- A ceramic tray sits upside down in the flat metal tube of a heater, with two live steel plates in its pockets. This piece closes the open side, between the plates and the earthed tube wall.
- Tray underside: 35.8 mm wide and 39.4 mm long. The plates stop 0.2 mm short of it.
- Tube bore: 36.5 × 6.6 mm. The tray is 5.2 mm high and is held against the top wall, so 1.4 mm is left below it.
- Oxide powder is later vibrated into what space remains.
- At least 1 mm of solid insulation, tested at 1,250 V AC for 60 s.
- About 215 °C near the middle of its length, and up to about 350 °C at the end next to the heating coils; no load beyond the powder's pressure.
- 10,000 a year.

This is a flat insulating floor, so a plain rectangle of sheet is enough. Mica insulates well at 350 °C and comes as sheet, and a die cuts it in one stroke. The sheet must be the silicone-bonded heater grade, which stands about 500 °C.

The thickness is 1 mm. That meets the solid insulation asked for and leaves 0.4 mm of the 1.4 mm space for powder, which then backs the sheet against the tube.

It runs the tray's full 39.4 mm, so both pockets are covered from end to end. At 35 mm wide it stays 0.4 mm inside each edge of the tray, so it cannot catch the tube as the two slide in together. A dab of high-temperature cement holds it until then.

The model, in build123d:

```python
"""Liner. It floors the tray's pockets."""

from build123d import *

STRIP_L = 304.8
TAB_L = 26
RAMP_L = 10
FULL_Y = STRIP_L / 2 - TAB_L - RAMP_L  # the tube keeps its full section this far from the middle
CORE_Y = -75
PLUG_T = 2
PLUG_Y = FULL_Y - PLUG_T
TRAY_L = PLUG_Y + CORE_Y
LINER_T, LINER_W = 1, 35

with BuildPart() as liner:
    with BuildSketch():
        Rectangle(LINER_W, TRAY_L)
    extrude(amount=LINER_T)

result = liner.part
```
